Blowing snow must stay out of a hand hole in the top of a rover's axle tube. The hole is 44 × 96 mm with 10 mm corners, in a flat face 72 mm wide, and is shut by a 2 mm aluminium cover, 68 × 110 mm with 8 mm corners. Four M4 screws hold the cover on a 56 × 68 mm pattern centred on the hole, each through a rigid spacer 7 mm across and 2 mm long that sets the gap. Design the seal for that gap; it must stay soft at −30 °C and survive the cover being taken off in camp. Twelve a year.

The spacers fix the closed gap at 2 mm, so the free thickness decides the squeeze. A 3 mm sheet is compressed by a third. That takes up unevenness in the tube's face without bowing a 2 mm cover.

The material is closed-cell EPDM sponge, which takes up no water and stays soft in the cold. It is cut from sheet in one piece, so no joint can leak.

The outline follows the cover. The window is 44 × 96 mm, which leaves a land 12 mm wide along the sides and 7 mm at the ends. The spacers sit in 7 mm holes in the wide lands, with 2.5 mm of sponge on either side, so the seal runs past each screw unbroken and the spacers stay captive when the cover comes off.

CAD program (build123d, mm):

```python
"""Cover gasket. Closed-cell EPDM sponge round a hand hole, drawn before it is squeezed"""

from build123d import *

HAND_HOLE = (44, 96, 10)
COVER_W = 68
COVER_L = 110
COVER_CORNER = 8
COVER_SPACER_D = 7
COVER_HOLES = [(i * 28, j * 34) for i in (-1, 1) for j in (-1, 1)]
GASKET_T = 3
WINDOW_R = 4
length = COVER_W
width = COVER_L
corner = COVER_CORNER
thickness = GASKET_T
holes = [(p, COVER_SPACER_D) for p in COVER_HOLES]
windows = [((0, 0), *HAND_HOLE[:2])]

with BuildPart() as plate:
    with BuildSketch():
        RectangleRounded(length, width, corner)
        for at, d in holes:
            with Locations(at):
                Circle(d / 2, mode=Mode.SUBTRACT)
        for at, a, b in windows:
            with Locations(at):
                RectangleRounded(a, b, WINDOW_R, mode=Mode.SUBTRACT)
    extrude(amount=thickness)

result = plate.part
```
